This plate closes the rear of a dispensing robot's base and holds the table's guide bed square to both side rails. Dimensions run from the centre line and the floor's upper face.

- Side rails end against it at ±206 mm: M5 threads at heights 22 and 88, 4 mm dowel holes at 31 and 79.
- The guide bed's end cap: M5 threads at ±50, height 94; 4 mm pins at ±41, height 88, standing out 5 mm.
- Two deck sheets, 2 mm thick with their undersides at height 105.8, slide out over it between 45 and 195 mm each side.
- A rear panel carries a fan 60 mm square at (-150, 50), three sockets with 19 mm nuts at (-30, 0 and 30, 48), a 37-pin socket at (100, 40) and a mains inlet at (163, 48). Their bodies reach up to 44 mm inward.
- Panel screws M4 at ±54 and ±198, height 55; a top strip's at ±120, height 98. The strip is bent in over the plate's top edge, with its underside at height 108.5.
- The floor is screwed on from below at ±120.
- Yearly need: 400.

The plate has to keep dowel holes 412 mm apart in line and still let the sockets through. I cut it from 12 mm S235 by laser, then drill, ream and zinc plate it. All dowel holes are reamed in one clamping, because they set the side rails to the guide bed.

- Three windows pass the fan and sockets. The outer two are 130 x 72 mm and the middle one 96 x 52 mm, with 8 mm corners.
- The middle window stops at height 66, which leaves solid plate for the bed's screws and pins at 94 and 88.
- Posts 12 mm wide between the windows take the panel screws at ±54.
- 14 mm of plate stays below the windows for the floor's M4 threads, 10 mm deep.
- The top edge is cut down to 105.3 over each deck sheet's width, so the sheets pass with 0.5 mm to spare.
- The M5 heads are sunk 5.5 mm, so the rear panel lies flat.
- Rail dowels are pressed into 3.97 mm holes; the bed's pins slide into 4.03 mm.

The part in build123d (millimetres):

```python
"""Rear cross plate. The deck sheets slide out over it.

Drawn half a turn round from the way it stands in the base: its outer face, where the rear panel lies, looks to FRONT (-Y), and x runs against the brief's.
"""

import itertools
import math
from build123d import *

DOWN = (0, 0, -1)
RIGHT = (1, 0, 0)
BACK = (0, 1, 0)
FRONT = (0, -1, 0)
CUT = Mode.SUBTRACT
G18 = 9.73  # ISO 228 pipe thread G1/8
PITCH = {3: 0.5, 4: 0.7, 5: 0.8, 6: 1, 10: 1, 15: 1.5, 16: 1, 22: 1, 30: 1.5, 51: 1, 54: 1.5, G18: 0.907}
CLEARANCE = {3: 3.4, 4: 4.5, 5: 5.5, 6: 6.6}
COUNTERBORE = {3: 6, 4: 8, 5: 10, 6: 11}
DOWEL_PRESS = 3.97
DOWEL_SLIP = 4.03
LEAD_IN = 0.3
BASE_W = 432
DECK_Z = 130
FOOT_H = 18
FLOOR_T = 2
PANEL_T = 1.5
CHEEK_T = 3
FRAME_Z = FOOT_H + FLOOR_T
FRAME_H = DECK_Z - FRAME_Z
SIDE_TOP = 26
SIDE_SCREW_ZS = (22, 88)
SIDE_DOWEL_ZS = (31, 79)
SIDE_PORT_X = 10
GROOVE_LIP, GROOVE_H, GROOVE_DEPTH, DECK_PLAY = 1.6, 2.6, 5, 0.5  # the deck sheets lie in grooves, with room for both coats of powder
GROOVE_Z = DECK_Z - GROOVE_LIP - GROOVE_H
FLOOR_END_SCREW_X = 120
CROSS_T, CROSS_CHAMFER, CROSS_W, CROSS_H = 12, 1, BASE_W - 2 * CHEEK_T, FRAME_H - PANEL_T
CROSS_WINDOWS = [((-190, -60), (14, 86)), ((-48, 48), (14, 66)), ((60, 190), (14, 86))]
REAR_SCREW_XS = (-198, -54, 54, 198)
REAR_SCREW_Z = 55
STRIP_SCREW = (120, 118)
Y_AXIS_Z = 132
BED_LIP_W = 100
BED_DOWEL = (41, -24)
Y_CAP_BOLT = (50, -18)


def pm(half, about=0):
    return about - half, about + half


def grid(*axes):
    """All points that the values given for each axis combine to."""
    return list(itertools.product(*(a if isinstance(a, (tuple, list)) else (a,) for a in axes)))


def spots(way, points, frame=Location()):
    """Places whose z looks along way."""
    return [frame * Plane(p, x_dir=BACK if way[0] else RIGHT, z_dir=way).location for p in points]


def below(way, points, depth):
    return [Vector(p) - Vector(way) * depth for p in points]


def core(size):
    return round(size - PITCH[size], 1)


def patch(xs, ys, radius=0, mode=Mode.ADD):
    """A rectangle in a sketch, between two limits each way."""
    with Locations((sum(xs) / 2, sum(ys) / 2)):
        w, h = abs(xs[1] - xs[0]), abs(ys[1] - ys[0])
        RectangleRounded(w, h, radius, mode=mode) if radius else Rectangle(w, h, mode=mode)


def block(xs, ys, zs, mode=Mode.ADD):
    with Locations((sum(xs) / 2, sum(ys) / 2, sum(zs) / 2)):
        Box(abs(xs[1] - xs[0]), abs(ys[1] - ys[0]), abs(zs[1] - zs[0]), mode=mode)


def sink(way, points, d, angle=90):
    depth = d / 2 / math.tan(math.radians(angle / 2))
    with Locations(*spots(way, below(way, points, depth / 2))):
        Cone(0, d / 2, depth, mode=CUT)


def drill(way, points, d, depth, blind=False):
    """Holes into the face that looks along way."""
    with Locations(*spots(way, below(way, points, depth / 2))):
        Cylinder(d / 2, depth, mode=CUT)
    if blind:
        sink(way, below(way, points, depth), d, 118)


def tap(way, points, size, depth, blind=True):
    drill(way, points, size, depth)
    if blind:
        drill(way, points, core(size), depth + round(2 * PITCH[size], 1), blind=True)


def counterbore(way, points, size, thickness, depth=None):
    drill(way, points, CLEARANCE[size], thickness)
    drill(way, points, COUNTERBORE[size], depth or size + 0.5)


def ream(way, points, d, depth, blind=False):
    drill(way, points, d, depth)
    sink(way, points, d + 2 * LEAD_IN)
    if blind:
        drill(way, points, round(d - 0.2, 1), depth + 1, blind=True)


CROSS_BOLTS = [*grid(pm(BASE_W / 2 - SIDE_PORT_X), -CROSS_T, SIDE_SCREW_ZS), *grid(pm(Y_CAP_BOLT[0]), -CROSS_T, Y_AXIS_Z + Y_CAP_BOLT[1] - FRAME_Z)]
CROSS_DOWELS = grid(pm(BASE_W / 2 - SIDE_PORT_X), 0, SIDE_DOWEL_ZS)
DECK_XS = (BED_LIP_W / 2 - GROOVE_DEPTH, BASE_W / 2 - SIDE_TOP + GROOVE_DEPTH)


def cross_plate():
    """Closes the frame and carries the Y unit. Its dowel holes, all reamed in one clamping, set the side rails to the Y bed"""
    with BuildSketch(Plane.XZ) as face:
        patch(pm(CROSS_W / 2), (0, CROSS_H))
        for xs, zs in CROSS_WINDOWS:
            patch(xs, zs, 8, CUT)
    plate = extrude(face.sketch, amount=CROSS_T)
    chamfer(plate.edges().filter_by(Axis.X).group_by(Axis.Z)[-1].sort_by(Axis.Y)[0], CROSS_CHAMFER)
    counterbore(FRONT, CROSS_BOLTS, 5, CROSS_T)
    ream(BACK, CROSS_DOWELS, DOWEL_PRESS, CROSS_T)
    ream(BACK, grid(pm(BED_DOWEL[0]), 0, Y_AXIS_Z + BED_DOWEL[1] - FRAME_Z), DOWEL_SLIP, CROSS_T)
    tap(DOWN, grid(pm(FLOOR_END_SCREW_X), -CROSS_T / 2, 0), 4, 10)


with BuildPart() as plate:
    cross_plate()
    for side in (-1, 1):
        block([side * x for x in DECK_XS], (-CROSS_T, 0), (GROOVE_Z - DECK_PLAY - FRAME_Z, CROSS_H), CUT)
    tap(FRONT, grid(REAR_SCREW_XS, -CROSS_T, REAR_SCREW_Z) + grid(pm(STRIP_SCREW[0]), -CROSS_T, STRIP_SCREW[1] - FRAME_Z), 4, CROSS_T, blind=False)

result = plate.part
```
